Rain must not run through a drone's hollow arm into its electronics. Please design the piece that shuts the arm at its folding hinge.

The arm's inner tube is an octagon, 39 mm across flats outside and 35 inside. It ends 2 mm short of a flat wall in the hinge. The wall has a 33 mm hole in its middle, and the octagonal socket round the tube is 39.5 mm across flats, narrowed to 39 by small ribs. Three leads pass through on one line: a signal lead of 2.5 mm on the axis and a power lead of 4.5 mm at 5.5 mm on each side. Their plugs are already on when the arm is wired. The gap varies a little from arm to arm. 12,000 a year.

A gap that varies needs something soft, and water rules out open cells. I choose self-adhesive closed-cell foam, 3 mm thick. The tube's end squeezes it by a third into the 2 mm gap, so it still presses when the gap comes out slightly wide.

The outline is the tube's own octagon, 38.6 mm across flats, which drops into the socket with about 0.4 mm to spare. The tube's wall then bears on foam that is backed by the hinge's wall outside its 33 mm hole.

Lead holes with the leads' own diameters, 4.5 and 2.5 mm, would leave the foam no squeeze on the insulation, and water could creep along the leads. I make the holes 0.5 mm smaller, 4 and 2 mm, so that the foam closes on the leads. The plugs would not pass them, so a knife slit to each hole lets the leads in from the side. A flat shape like this is cut from sheet on a steel-rule die.

CAD program (CadQuery, mm):

```python
"""Arm seal. Closed-cell foam, which the tube's end squeezes by a third against the hinge's wall; z runs out along the arm."""

import math
import cadquery as cq

TUBE_AF = 39
TUBE_CORNER = 3
SEAL_T = 3
ARM_LEAD_D = 4.5
SIGNAL_LEAD_D = 2.5
LEAD_SQUEEZE = 0.5  # the holes are so much smaller than the leads, and the foam closes on them
XT90 = (21, 10, 14, 11)


def tan(angle):
    return math.tan(math.radians(angle))


def both_sides(right):
    """A closed outline from its right half, which runs toward +y."""
    return [*right, *[(-x, y) for x, y in reversed(right)]]


def octagon(across_flats):
    a, b = across_flats / 2, across_flats / 2 * tan(22.5)
    return both_sides([(b, -a), (a, -b), (a, b), (b, a)])


seal = (
    cq.Workplane("XY")
    .polyline(octagon(TUBE_AF - 0.4))
    .close()
    .extrude(SEAL_T)
    .edges("|Z")
    .fillet(TUBE_CORNER)
)
seal = seal.cut(
    cq.Workplane("XY")
    .pushPoints([(0, side * XT90[3] / 2) for side in (1, -1)])
    .circle((ARM_LEAD_D - LEAD_SQUEEZE) / 2)
    .extrude(SEAL_T)
)  # a knife slit lets the leads in
seal = seal.cut(cq.Workplane("XY").circle((SIGNAL_LEAD_D - LEAD_SQUEEZE) / 2).extrude(SEAL_T))

result = seal
```
